Behind the front skin of an indoor robot sit a sonar, a depth camera and two headlight boards. One part should hold all four in line with their windows.

Datum: top of the deck it stands on, on the centreline, at a row of two M4 threads 60 apart.
- Sonar: centre 47 up. Camera: centre 87.5 up. Both mount 19 ahead of the threads, each by two M3 threads 34 apart.
- Light boards: centres 128 to each side and 57 up, backs 25 ahead; M3 holes 70 apart in a row.
- All plugs and leads leave to the rear, the camera's lead 5 below its centre.
- A cover plate lies from 88 to 93 up. Its only opening here is a notch 68 wide, on the centreline, for the camera; it runs from 14 ahead of the threads out to the plate's front edge.
- On the deck, the wheel driver begins 8 behind the threads.

The units weigh under 0.2 kg together; the robot bumps over lift sills. Make 2,000 a year.

Light units in one plane call for a simple angle: 2 mm DC01, laser cut, folded once and powder coated. All holes of the upright are cut in one go, so the units line up with each other whatever the fold's error.

The foot is 100 mm wide with two 4.5 mm holes. The upright's front face stands 19 mm ahead of them. Wings run out to 171 mm each side for the lights and end 74 mm up, under the cover plate. Only a tower 56 mm wide goes on through the 68 mm opening, to 96 mm, and carries the camera.

Sonar and camera are screwed from behind through 3.4 mm holes. The lights need distance, so their four holes are 4.2 mm, for pressed-in standoffs. These go in before the powder coating, with their threads plugged: some 0.07 mm of powder all round would narrow the holes to 4.06 mm and keep them out. Behind each unit a window of 20 × 14 mm lets its plug or lead through to the rear.

The part in FreeCAD (millimetres):

```python
"""Front bracket, where it stands in the robot: the front is -y, and z = 0 is the floor. The brief's datum lies at y = -190, z = 104."""

import FreeCAD as App
import Part
from FreeCAD import Vector

WIDTH = 396
LENGTH = 466
HALF_W, HALF_L = WIDTH / 2, LENGTH / 2
SLIT_Z = 208
CLEAR = {3: 3.4, 4: 4.5, 6: 6.6, 8: 9}  # ISO 273 medium clearance holes
CLINCH = {3: 4.2, 4: 5.4, 6: 8.7}  # holes for self-clinching nuts and standoffs
SHEET = 2  # folded frame pieces, bent at a radius of one thickness
SONAR_Z = 151
CAMERA_Z = 191.5
CASTOR_H = 100
BRIDGE_T = 4
BRIDGE_TOP = CASTOR_H + BRIDGE_T
BRACKET_Y, BRACKET_FEET = 207, [(-30, 190), (30, 190)]  # inner face of the upright and places of the foot's holes, from the robot's middle
SENSOR_PITCH = 34
HEADLIGHT_X = 128
HEADLIGHT_Z = 161
LED_PITCH = 70
SIDES = (-1, 1)


def level(z):
    """Sketch in x and y; extrudes upward."""
    return App.Placement(Vector(0, 0, z), App.Rotation())


def facing(y):
    """Sketch in x and z; extrudes toward the front."""
    return App.Placement(Vector(0, y, 0), App.Rotation(Vector(1, 0, 0), 90))


def beside(x):
    """Sketch in y and z; extrudes to the right."""
    return App.Placement(Vector(x, 0, 0), App.Rotation(Vector(1, 1, 1), 120))


def pair(pitch, u=0, v=0):
    return [(u + a * pitch / 2, v) for a in SIDES]


def outline(points, r=0):
    """A polygon with square corners; a third number on a corner is its own radius."""
    corners = [Vector(p[0], p[1], 0) for p in points]
    radii = [p[2] if len(p) > 2 else r for p in points]
    arcs, ends = [], []
    for i, corner in enumerate(corners):
        radius = radii[i]
        before = (corners[i - 1] - corner).normalize()
        after = (corners[(i + 1) % len(corners)] - corner).normalize()
        start, end = corner + before * radius, corner + after * radius
        ends.append((start, end))
        if radius:
            inward = before + after
            middle = corner + inward * (radius * (1 - 0.5 ** 0.5))
            arcs.append(Part.Arc(start, middle, end).toShape())
        else:
            arcs.append(None)
    edges = []
    for i, arc in enumerate(arcs):
        if arc:
            edges.append(arc)
        edges.append(Part.LineSegment(ends[i][1], ends[(i + 1) % len(ends)][0]).toShape())
    return Part.Face(Part.Wire(edges))


def extrude(plane, face, depth):
    return face.extrude(Vector(0, 0, depth)).transformed(plane.toMatrix())


def mirrored(half):
    """The corners of a symmetric outline from those of its right half."""
    return half + [(-p[0], *p[1:]) for p in half[::-1]]


def holes(plane, points, d, depth):
    return [Part.makeCylinder(d / 2, depth, Vector(u, v, 0)).transformed(plane.toMatrix()) for u, v in points]


def pads(plane, points, w, h, r, depth):
    return [
        extrude(plane, outline([(u - w / 2, v - h / 2), (u + w / 2, v - h / 2), (u + w / 2, v + h / 2), (u - w / 2, v + h / 2)], r), depth)
        for u, v in points
    ]


HEADLIGHT_HOLES = [p for s in SIDES for p in pair(LED_PITCH, s * HEADLIGHT_X, HEADLIGHT_Z)]
FRONT_SENSOR_HOLES = pair(SENSOR_PITCH, 0, SONAR_Z) + pair(SENSOR_PITCH, 0, CAMERA_Z)


def sensor_bracket(half):
    """An angle on the deck, at the robot's front; half is the right half of its upright's outline, above the foot."""
    inner, outer = -BRACKET_Y, -BRACKET_Y - SHEET
    section = outline([
        (-183, BRIDGE_TOP + SHEET),
        (inner, BRIDGE_TOP + SHEET, SHEET),
        (inner, SLIT_Z),
        (outer, SLIT_Z),
        (outer, BRIDGE_TOP, 2 * SHEET),
        (-183, BRIDGE_TOP),
    ])
    angle = extrude(beside(-HALF_W), section, WIDTH)
    front = extrude(facing(0), outline(mirrored([(50, CASTOR_H, 0)] + half), 4), HALF_L)
    return angle.common(front).cut(holes(level(BRIDGE_TOP), [(x, -v) for x, v in BRACKET_FEET], CLEAR[4], SHEET))


face = facing(-BRACKET_Y)
bracket = sensor_bracket([(50, 122), (171, 122), (171, 178), (28, 178), (28, 200)])
bracket = bracket.cut(holes(face, FRONT_SENSOR_HOLES, CLEAR[3], SHEET))
bracket = bracket.cut(holes(face, HEADLIGHT_HOLES, CLINCH[3], SHEET))
bracket = bracket.cut(pads(face, pair(2 * HEADLIGHT_X, 0, HEADLIGHT_Z) + [(0, SONAR_Z), (0, CAMERA_Z - 5)], 20, 14, 3, SHEET))  # plugs and leads pass here

result = bracket.removeSplitter()
Part.show(result)
```
